- One piece to carry a racing drone's pilot camera, power board and video transmitter on the deck.
- Datum: deck top on the centreline, under the camera board's back; y to the tail, z up.
- Camera: 32 × 32 mm board, centre at z = 3.9, looking 1° up. Holes for 2 mm rivets at x = ±14, z = 17.9. Tapping screws of 2.2 mm at x = ±10, z = 3.9 reach 5.7 mm behind the board. Parts on its back: 12 mm wide, 1.8 mm deep.
- Deck: 3 mm rivets at (±12, 9.6), (0, 31.1), (±13, 40.1). The camera's board hangs through a slot, 33.6 mm wide, from y = −3.2 to 2.1; the deck's top skin stands back to y = 3.7.
- Power board: 32 × 24 mm, flat, centred at y = 19.6.
- Transmitter: 24 × 7 × 28 mm, foot centred at y = 50, z = 2.6, leaning 9° forward. The antenna's nut is tightened on its top.
- Room: 36 mm wide, but 34.2 mm in the first 1.2 mm above the deck, between the heads of damping balls; 22 mm high at the camera, 33 mm at the transmitter. On the deck a circuit board begins at y = 53.1.
- 2,000 a year.

Three units at three angles would need several bent brackets. One moulding in tough PC-ABS does it, and 2,000 a year carries the mould.

A 1.2 mm tray takes the deck rivets and the power board. Two posts, 2 mm thick at the foot and 1.4 mm at the rivets, stand at its front. Their 1° of draft is also the camera's tilt. Behind each, a block 6 mm deep gives the screws their 5.7 mm, and a 1.6 mm gusset stiffens the post. A notch between the posts, 14 mm wide, clears the parts on the camera's back.

The transmitter leans on a tower 22 mm high, whose back slopes at 9° and leaves 1 mm for tape. The tower is cored from below to a 1.1 mm wall, so that it won't sink.

Tape alone would twist off under the antenna's nut. Two shoes, 11 mm high, hold the transmitter's foot with 0.1 mm of play and take that torque. A 3.2 mm hole through the tower passes a cable tie.

The model, in build123d:

```python
"""Film carriage. Here y is the brief's y less 77.07 mm; x and z are the same."""

import functools
import math
from build123d import *

RIVETS = [(12, -67.5), (-12, -67.5), (13, -37), (-13, -37), (0, -46)]
RIVET_D, RIVET_PLAY = 3, 0.1
CAMERA_Y, CAMERA_Z, CAMERA_TILT = -77, 3.9, 1
CAMERA_HOLES = 28
CAMERA_SCREWS = 20
CAMERA_RIVET_D = 2
TAPPING_PILOT = 1.8
CARRIAGE_T, CARRIAGE_HALF, CARRIAGE_END, TRAY_NOTCH = 1.2, 16.6, -30, (7, 4)  # the notch clears the camera's back: half width, depth
CORNER_R, RIB_ROOT_R = 0.6, 0.4  # the carriage's inside corners; round a corner its outside has one wall more
POST_IN, POST_T, POST_TOP, BLOCK_L, BLOCK_W, BLOCK_TOP, GUSSET_T = 7.8, 2.0, 20.8, 6, 4.4, 6.6, 1.6
TOWER_HALF, TOWER_FRONT, TOWER_TOP, TOWER_T, DRAFT = 9, -42, 22, 1.1, 1
SHOE, SHOE_PLAY = (8.5, 13.5, -33.5, -24.5, 11), 0.1  # two shoes take the transmitter's foot and the antenna nut's torque: from x, to x, from y, to y, top
SHOE_RELIEF = (1.4, 0.7)  # a round groove along a shoe's walls lets the foot seat on the floor: width, depth
TIE_HOLE = 3.2
TIE_AT = (-8.5, 15)
MAST_Y, MAST_Z, MAST_LEAN = -27.1, 2.6, 9
VTX, TAPE_T = (24, 7, 28), 1
UP = (Align.CENTER, Align.CENTER, Align.MIN)
DOWN = (Align.CENTER, Align.CENTER, Align.MAX)
MAST = Pos(0, MAST_Y, MAST_Z) * Rot(MAST_LEAN, 0, 0)
TIE_WAY = MAST * Pos(0, *TIE_AT) * Rot(0, 90, 0)
CAMERA = Pos(0, CAMERA_Y, CAMERA_Z) * Rot(-CAMERA_TILT, 0, 0)
CAMERA_RIVET_SPOTS = [(side * CAMERA_HOLES / 2, CAMERA_HOLES / 2) for side in (1, -1)]
CAMERA_SCREW_SPOTS = [(side * CAMERA_SCREWS / 2, 0) for side in (1, -1)]


def both_sides(half):
    return [*half, *((-x, y, r) for x, y, r in reversed(half))]


def rounded_edges(corners, closed=True):
    """Lines and tangent arcs through corners (x, y, radius)."""
    points, ends, edges = [Vector(x, y) for x, y, _ in corners], [], []
    for k, (p, (_, _, r)) in enumerate(zip(points, corners)):
        a, b = (points[k - 1] - p).normalized(), (points[(k + 1) % len(points)] - p).normalized()
        half = math.radians(a.get_angle(b)) / 2
        ends.append((p + a * (r / math.tan(half)), p + (a + b).normalized() * (r / math.sin(half) - r), p + b * (r / math.tan(half))) if r else (p, p, p))
    for k, (start, middle, end) in enumerate(ends):
        if corners[k][2]:
            edges.append(Edge.make_three_point_arc(start, middle, end))
        if closed or k < len(ends) - 1:
            edges.append(Edge.make_line(end, ends[(k + 1) % len(ends)][0]))
    return edges


def rounded(corners):
    face = Face(Wire(rounded_edges(corners)))
    return face if face.normal_at().Z > 0 else -face


def tower_back(z):
    """The y of the face that the transmitter is taped to."""
    return MAST_Y - (VTX[1] / 2 + TAPE_T) / math.cos(math.radians(MAST_LEAN)) - (z - MAST_Z) * math.tan(math.radians(MAST_LEAN))


def drafted(x0, x1, y0, y1, z0, z1, back=None):
    """A block whose sides lean in by the draft; back gives the y of its top rear edge."""
    lean = abs(z1 - z0) * math.tan(math.radians(DRAFT))
    levels = ((x0, x1, y0, y1, z0), (x0 + lean, x1 - lean, y0 + lean, back or y1 - lean, z1))
    return Solid.make_loft([Wire.make_polygon([(a, c, z), (b, c, z), (b, d, z), (a, d, z)]) for a, b, c, d, z in levels], True)


POST_FRONT = CAMERA_Y - CAMERA_Z * math.tan(math.radians(CAMERA_TILT))


def inside_corners(part):
    """The edges at which two faces meet in a hollow angle."""
    faces = [(face, set(face.edges())) for face in part.faces()]

    def hollow(edge):
        normals = [face.normal_at(edge @ 0.5) for face, rim in faces if edge in rim]
        return len(normals) == 2 and normals[0].get_angle(normals[1]) > 30 and part.is_inside(edge @ 0.5 + (normals[0] - normals[1]).normalized() * 0.05)

    return part.edges().filter_by(hollow)


def tower():
    """Its back stays square at the sides, where the shoes join it."""
    blank = drafted(-TOWER_HALF, TOWER_HALF, TOWER_FRONT, tower_back(0), 0, TOWER_TOP, tower_back(TOWER_TOP))
    with BuildPart() as solid:
        add(blank)
        _, upright, top = solid.edges().group_by(Axis.Z)
        fillet(top + upright.group_by(Axis.Y)[0], CORNER_R + TOWER_T)
    return solid.part


def tower_room():
    """The tower's hollow, whose mouth flares into the room under the tray."""
    top = TOWER_TOP - TOWER_T
    blank = drafted(TOWER_T - TOWER_HALF, TOWER_HALF - TOWER_T, TOWER_FRONT + TOWER_T, tower_back(0) - TOWER_T, 0, top, tower_back(top) - TOWER_T)
    with BuildPart() as room:
        add(blank)
        fillet(room.edges().filter_by_position(Axis.Z, 1, TOWER_TOP), CORNER_R)
        with Locations((0, TOWER_FRONT)):
            Box(4 * TOWER_HALF, 4 * TOWER_HALF, CARRIAGE_T, align=DOWN)
        fillet(inside_corners(room.part), CORNER_R + TOWER_T)
    return room.part


def shoe():
    """A block for one corner of the transmitter's foot."""
    inner, outer, front, rear, top = SHOE
    blank = drafted(inner, outer, front, rear, 0, top)
    with BuildPart() as solid:
        add(blank)
        fillet(solid.edges().group_by(Axis.Z)[1].group_by(Axis.Y)[0].sort_by(Axis.X)[-1], CORNER_R + CARRIAGE_T)
    return solid.part


def foot_room():
    """The room for the transmitter's foot, about the mast. It leaves each shoe a floor, a front wall and a cheek."""
    (groove, depth), width, length = SHOE_RELIEF, VTX[0] + 2 * SHOE_PLAY, 2 * VTX[1]
    floor = Plane.XY.offset(-depth) * Pos(0, (length - VTX[1]) / 2 - SHOE_PLAY)
    with BuildPart() as room:
        with BuildSketch(floor):
            Rectangle(width, length)
        extrude(amount=SHOE[4] + depth, taper=-DRAFT / 2)
        fillet(room.edges().filter_by_position(Axis.Z, -2 * depth, SHOE[4] - 1), CORNER_R)
        with BuildSketch(floor):
            RectangleRounded(width - 2 * groove, length - 2 * groove, CORNER_R)
        extrude(amount=depth, mode=Mode.SUBTRACT)
        fillet(room.faces().sort_by(Axis.Z)[0].inner_wires()[0].edges(), CORNER_R)
    return room.part


@functools.cache
def carriage_as_moulded():
    (notch, depth), screw = TRAY_NOTCH, CAMERA_SCREWS / 2
    tray = rounded(both_sides([(notch, POST_FRONT + depth, 1), (notch, POST_FRONT, 0), (CARRIAGE_HALF, POST_FRONT, 0), (CARRIAGE_HALF, CARRIAGE_END, 2)]))
    post = drafted(POST_IN, CARRIAGE_HALF, POST_FRONT, POST_FRONT + POST_T, 0, POST_TOP)
    block = drafted(POST_IN, POST_IN + BLOCK_W, POST_FRONT, POST_FRONT + BLOCK_L, 0, BLOCK_TOP)
    gusset = drafted(screw - GUSSET_T / 2, screw + GUSSET_T / 2, POST_FRONT + 0.5, POST_FRONT + BLOCK_L - 0.5, BLOCK_TOP - 1, POST_TOP - 2, POST_FRONT + POST_T - 0.5)
    upright, foot, rooms = tower(), shoe(), [tower_room(), MAST * foot_room()]
    with BuildPart() as carriage:
        add([post, block, foot])
        mirror(about=Plane.YZ)
        extrude(tray, amount=CARRIAGE_T, taper=DRAFT)
        add(upright)
        fillet(inside_corners(carriage.part), CORNER_R)
        add([gusset, gusset.mirror(Plane.YZ)])
        fillet(inside_corners(carriage.part), RIB_ROOT_R)
        add(rooms, mode=Mode.SUBTRACT)
        with Locations(*RIVETS):
            Cylinder((RIVET_D + RIVET_PLAY) / 2, CARRIAGE_T, align=UP, mode=Mode.SUBTRACT)
    return carriage.part


moulding = carriage_as_moulded()
with BuildPart() as carriage:
    add(moulding)
    for spots, d in ((CAMERA_RIVET_SPOTS, CAMERA_RIVET_D + RIVET_PLAY), (CAMERA_SCREW_SPOTS, TAPPING_PILOT)):
        with Locations(*[CAMERA * Pos(x, 0, z) * Rot(90, 0, 0) for x, z in spots]):
            Cylinder(d / 2, 2 * BLOCK_L + 2, mode=Mode.SUBTRACT)
    with Locations(TIE_WAY):
        Cylinder(TIE_HOLE / 2, 2 * TOWER_HALF, mode=Mode.SUBTRACT)

result = carriage.part
```
